Design the bottom cover of a robot's wrist box, which also carries a circuit board. The box has side cheeks 130 mm apart inside. Measured forward from the rear wall's back face, that wall is 9.53 mm thick and the front wall ends at 170 mm. Both have M5 threads in their lower edges, 40 mm either side of the centre line, at 4.8 and 160.5 mm. The board is 100 x 76 mm and stands on 5 mm spacers inside the box; its M3 screws lie at ±45 mm across, and at 23 and 89 mm along. The cheeks reach about 4.8 mm below the walls at the front, and apart from screw heads nothing should hang lower there. Rain and grit come from below, and the board must be easy to get at. We build 30 a year.

The board is mounted on the cover itself, so four screws bring both down together and the board can be worked on in the open. That asks for threads in the plate. I choose 4.76 mm 6061-T6, which gives the M3 screws enough thread without nuts or inserts outside, and ends flush with the cheeks at the front.

It is a plain rectangle, 129.4 x 170 mm, laser-cut and then drilled in a jig. The 0.3 mm gap at each cheek lets it drop in without fitting, and non-setting sealant fills it, so the cover still comes away freely. The plate runs under the full thickness of both end walls, so their edges support it along its whole width, and it is bedded on them in the same sealant.

Four 5.5 mm holes take the M5 cover screws, and four M3 threads hold the board. These threads go right through the plate, so the board's screws are set in threadlocker, which also keeps the rain out. Tumbling breaks the edges before it is anodised black.

The model, in OpenSCAD:

```openscad
// Wrist floor. y runs forward, and the rear wall's back face lies at y = 120; z = 0 is the plate's underside, and the board stands on its top.

$fn = 96;

T5 = 4.76;
T10 = 9.53;
T19 = 19.05;
CLEAR_5 = 5.5;
SIDES = [1, -1];

NODE_HOLES = [for (x = SIDES, y = SIDES) [45 * x, 33 * y]];
WRIST_X = 65;
WRIST_FRONT = 290;
REAR_WALL = 120;
FRONT_WALL = WRIST_FRONT - T19;
WALL_Y = [REAR_WALL + T10 / 2, FRONT_WALL + T19 / 2];
WRIST_COVER_X = [40, -40];
WRIST_BOARD_Y = 176;

eps = 0.01;

// Holes through the floor. One at a thread's size is tapped.
module holes(points, diameter) {
    for (p = points)
        translate([p[0], p[1], -eps])
            cylinder(d = diameter, h = T5 + 2 * eps);
}

module floor_plate() {
    width = 2 * (WRIST_X - 0.3);

    difference() {
        translate([-width / 2, REAR_WALL, 0])
            cube([width, WRIST_FRONT - REAR_WALL, T5]);
        holes([for (x = WRIST_COVER_X, y = WALL_Y) [x, y]], CLEAR_5);
        translate([0, WRIST_BOARD_Y, 0])
            holes(NODE_HOLES, 3);
    }
}

floor_plate();
```
